A plastic cap closes the drive housing of a robot joint, and this part keeps dust and splashes out between them.

- The housing is a round barrel, 116 mm outside, cut off by a plane at 25° to square. Its wall at the cut is 3.2 mm thick at the low side and 2.3 mm at the high side.
- The cap's sealing face lies parallel to the cut, 1.36 mm from it. The cap's skirt leaves a radius of 58.4 mm about the barrel's axis.
- Four M3 screws close the cap, which must not bow.
- Fitters open it for repairs and close it again.
- Protection: IP54, indoors, up to 40 °C.
- Needed: 12,000 a year.

The screws can press only lightly through a plastic cap, so the seal has to be soft. Closed-cell foam yields easily and doesn't soak up water.

A slanting cut through a round barrel is flat, so the gasket can be cut from flat sheet with a steel-rule die. Its outline is an ellipse: the barrel's 115.8 mm across, stretched by 1 / cos 25° to 127.8 mm along the slope. That leaves 0.5 mm to the cap's skirt.

Sheet 2 mm thick in a 1.36 mm gap is squeezed by 32 %, which takes up unevenness in a cast rim and a moulded cap.

The strip is 3 mm wide on the short axis. On the high side it overhangs the thin wall inward by about 0.8 mm, where nothing is in its way. A narrower strip would be harder to lay in place.

The part in FreeCAD (millimetres):

```python
"""Large cap gasket, drawn flat as it is cut: x runs up the slope, z stands square to the sheet, at 25° to the barrel's axis, from the middle of its thickness."""

import math
import FreeCAD as App
import Part
from FreeCAD import Vector

RIM_SLOPE = 25
BARREL = 116
GASKET = 2
GASKET_WIDTH = 3

outer, stretch = BARREL / 2 - 0.1, 1 / math.cos(math.radians(RIM_SLOPE))


def oval(r):
    ellipse = Part.Ellipse(Vector(0, 0, -GASKET / 2), r * stretch, r)
    return Part.Face(Part.Wire(ellipse.toShape())).extrude(Vector(0, 0, GASKET))


gasket = oval(outer).cut(oval(outer - GASKET_WIDTH))

result = gasket
Part.show(result)
```
